- This part joins a dust collector's lid to the suction fan above it, and leads the cleaned air up.
- Datum: the common upright axis, at the lid's top face.
- The lid has a 326 mm opening. Six screws hold it down on a radius of 201 mm; their heads are 13 mm across and must stay reachable from above.
- The fan's flat floor has a 132 mm inlet on the axis. The floor may stand up to 80 mm above the lid.
- The inlet must draw freely from the whole opening.
- Load: a 40 kg fan, carried in any attitude while a rock drill shakes the machine, and 5.9 kPa of suction.
- No air may leak in.
- 40 a year.

The space between the opening and the screw heads runs from 163 to 194 mm in radius. A plain ring of 344 mm outside diameter stands well inside it. It leaves 6 mm of lid inside the ring and over 22 mm to the screw heads.

It is a strip of 3 mm S355, cut by laser, rolled and closed with one seam. Continuous welds to lid and floor make it airtight without a gasket.

The height is 62 mm. Air turning into the inlet then passes π × 132 × 62 = 25,700 mm², against 13,700 mm² in the inlet itself, so the neck does not throttle the fan.

Strength does not set the wall. The fan's 400 N, acting sideways about 110 mm above the lid, bends the ring with less than 1 MPa. At 3 mm it rolls easily and can be welded without burning through.

The model, in build123d:

```python
"""Fan neck."""

from build123d import *

DRUM_T = 3
NECK_R = 172
NECK_H = 62


class Outline(BaseSketchObject):
    """A face through corners (x, y) or (x, y, radius)."""

    def __init__(self, *points, mode=Mode.ADD):
        face = Face(Wire.make_polygon([p[:2] for p in points]))
        for p in points:
            if len(p) > 2:
                face = face.fillet_2d(p[2], [face.vertices().sort_by_distance((*p[:2], 0))[0]])
        super().__init__(face if face.normal_at().Z > 0 else -face, mode=mode)


def span(x0, x1, y0, y1, radius=0):
    Outline(*[(*p, radius) if radius else p for p in ((x0, y0), (x1, y0), (x1, y1), (x0, y1))])


d = 2 * NECK_R
wall = DRUM_T
length = NECK_H
gap = 0

with BuildPart() as part:
    with BuildSketch(Plane.XZ.rotated((0, 0, gap / 2))):
        span(d / 2 - wall, d / 2, 0, length)
    revolve(axis=Axis.Z, revolution_arc=360 - gap)

result = part.part
```
